Site fitters open this cover to reach a pump's air valve, with hand tools and the liquid pipes still connected. It closes a cavity that holds supply air at up to 8.4 bar.

It sits on a gasket on the housing's flat pad, 67 mm in X by 92 mm in Y with 8 mm corners. From the pad's centre, the housing has M5 threads at X±28 and Y−36, 0 and 36; the screw heads are 9.5 mm across. The cavity is 44 × 65 mm, centred on Y6.5.

Two sliders run in the cavity along X, centred on Y−12 and Y16. Their backs lie 11.2 mm below the cover's gasket face. Air normally holds them down, but with the air off they must not lift by more than 1 mm. A label of 34 × 18 mm goes on top.

Pressure lifts the cover with 0.84 × 2,820 = 2.4 kN, or 0.4 kN a screw. Acid may splash on it, at 5 to 60 °C. Plan for 5,000 a year.

Ribs, a hollow and six holes all lie along the die's pull, so the cover can be die cast in A380 and needs no machining. The die parts on the gasket face, and the gate is on the cover's outer edge there, where it is trimmed off. Epoxy coating protects it from splashes.

The edge is 4 mm thick. The middle rises to 8 mm and is hollowed from below to about the same 4 mm wall, which is stiffer than a flat sheet of equal weight. Its last 16 mm toward −Y stay solid, up to 8 mm thick; pores may form inside, but nothing is machined there, so the cast skin keeps them closed. Even as a flat 4 mm plate hinged on the two rows of screws, 56 mm apart, it would see about 0.75 × 0.84 × 56² / 4² = 123 MPa, against a yield near 160 MPa. The raised part is 45 mm wide at its foot, so it just clears the screw heads.

Two ribs, 24 mm long and 4 mm thick at the root, reach 10.6 mm down over the sliders. The gap is 0.6 mm: the sliders run free, but can't lift far when the air is off. The holes are cast at 5.5 mm for M5 screws.

The model, in CadQuery:

```python
"""Valve cover, with its gasket face on Z0 and the pad's centre at Y12.

LID_Z, FLOOR_Z and PORT_FACE_Z are heights in the housing, above the axis of the pump's shaft.
"""

import cadquery as cq

CAST_DRAFT = 1.5
LID_Z = 60
LID_W = 67
LID_L = 92
LID_Y = 12
LID_T = 4
LID_H = 8
LID_SCREWS = [(x, LID_Y + y) for x in (-28, 28) for y in (-36, 0, 36)]
CAVITY = (44, 65, 6.5)
FLOOR_Z = 26
VALVE_PLATE_T = 4.8
MAIN_Y = 28
SEAL_T = 1
PORT_FACE_Z = FLOOR_Z + VALVE_PLATE_T
SLIDER_H = 19


def rounded_rect(width, length, radius):
    """A centred rectangle with rounded corners."""
    return cq.Sketch().rect(width, length).vertices().fillet(radius)


flange = (
    cq.Workplane("XY", origin=(0, LID_Y, 0))
    .placeSketch(rounded_rect(LID_W, LID_L, 8))
    .extrude(LID_T, taper=3)
)
dome = (
    cq.Workplane("XY", origin=(0, LID_Y, LID_T))
    .placeSketch(rounded_rect(CAVITY[0] + 1, LID_L - 6, 8))
    .extrude(LID_H - LID_T, taper=30)
    .faces(">Z")
    .edges()
    .fillet(3)
)
cavity = (
    cq.Workplane("XY", origin=(0, LID_Y + 4, 0))
    .placeSketch(rounded_rect(CAVITY[0] - 6, CAVITY[1] - 3, 6))
    .extrude(LID_H - LID_T, taper=20)
)

# Two ribs keep the sliders down on the plate
rib = rounded_rect(24, 4, 1.5)
ribs = (
    cq.Workplane("XY", origin=(0, 0, LID_T + 1))
    .placeSketch(rib, rib.moved(cq.Location(cq.Vector(0, MAIN_Y, 0))))
    .extrude(PORT_FACE_Z + SLIDER_H + 0.6 - LID_Z - SEAL_T - LID_T - 1, taper=CAST_DRAFT)
)

screw_holes = (
    cq.Workplane("XY")
    .pushPoints(LID_SCREWS)
    .circle(5.5 / 2)
    .extrude(LID_T, taper=-3)
)

result = flange.union(dome).cut(cavity).union(ribs).cut(screw_holes)
```
